Two vertical rods guide a small lifting table on a laboratory instrument. On each run two linear ball bushings for an 8 mm shaft, over 75,000 lifts.

Take the floor of the lower seat as z = 0. That seat is an 8.02 mm bore, 8 mm deep, in an aluminium base; 4 mm of metal is left under it, reachable from below. The upper end sits in an 8.02 mm through bore in a deck, from z = 239 to z = 251, and must not stand above it. The rod is dropped in from above, through deck and bushings, after the table is in place.

Design load: someone leans on the table with 100 N, 145 mm in front of the rods, and the two share it. Dry room. 600 rods a year.

Balls roll on this surface, so it must be hard and round. Shafting is sold hardened, ground and chromed to 8 mm. It only has to be cut to length, chamfered and tapped, which is cheaper than hardening and grinding 600 rods ourselves.

The length is 250.5 mm, +0/-0.5 mm, from the seat's floor to 0.5 mm below the deck's top. A rod of 251 mm, flush with the deck, leaves nothing for tolerances: cut 0.3 mm too long, it stands 0.3 mm above the deck, which it must not. With the shorter rod, the 0.5 mm is left for the seat's depth and the deck's height, and at least 11 mm of the rod still sits in the deck. The lower end has an M4 thread 10 mm deep in the soft core, so a screw from below pulls the rod onto its seat. The upper end is plain. Both ends have a 0.5 mm chamfer, so that the rod enters the bushings without pushing balls out.

Leaning on the table puts 100 N x 145 mm / 2 = 7.3 N·m into each rod. An 8 mm section has 50 mm³, so the stress is at most about 145 MPa, which hardened shaft steel carries easily.

The model, in build123d:

```python
"""Guide rod."""

from math import radians, tan
from build123d import *

PITCH = {2.5: 0.45, 3: 0.5, 4: 0.7, 5: 0.8, 8: 1.25}
DRILL_POINT = 140
FOOT_H = 6
BASE_T = 17
BASE_TOP = FOOT_H + BASE_T
DECK_Z = 254
DECK_T = 12
DECK_TOP = DECK_Z + DECK_T
ROD_D = 8
ROD_SEAT = 8
ROD_BELOW = 0.5  # the rod ends this far below the deck's top
ROD_L = DECK_TOP - BASE_TOP + ROD_SEAT - ROD_BELOW  # cut to +0/-0.5
UP = (0, 0, 1)
DOWN = (0, 0, -1)
RIGHT = (0, 1, 0)
FORE = (1, 0, 0)


def place(origin, z_dir=UP, x_dir=None):
    return Plane(origin, x_dir or (RIGHT if z_dir[0] else FORE), z_dir).location


def on(way, level, points):
    """Places on the face that looks this way at this level; points are the two other coordinates."""
    axis = [abs(v) for v in way].index(1)
    return [place((*p[:axis], level, *p[axis:]), way) for p in points]


def turned(*points, ring=False, mode=Mode.ADD):
    """A body of revolution about z through (diameter, z); it is closed along the axis unless it is a ring."""
    rim = list(points) if ring else [(0, points[0][1]), *points, (0, points[-1][1])]
    section = Face(Wire.make_polygon([(d / 2, 0, z) for d, z in dict.fromkeys(rim)]))
    return BasePartObject(Solid.revolve(section, 360, Axis.Z), mode=mode)


def point_of(d):
    return d / 2 / tan(radians(DRILL_POINT / 2))


def tapped(size, depth, through=False):
    """A thread down -z; a blind one has its pilot hole three pitches deeper."""
    core, floor = size - PITCH[size], -depth - 3 * PITCH[size]
    pilot = [] if through else [(core, -depth), (core, floor), (0, floor - point_of(core))]
    return turned((size, 0), (size, -depth), *pilot, mode=Mode.SUBTRACT)


with BuildPart() as rod:
    turned((ROD_D - 1, 0), (ROD_D, 0.5), (ROD_D, ROD_L - 0.5), (ROD_D - 1, ROD_L))
    with Locations(*on(DOWN, 0, [(0, 0)])):
        tapped(4, 10)

result = rod.part
```
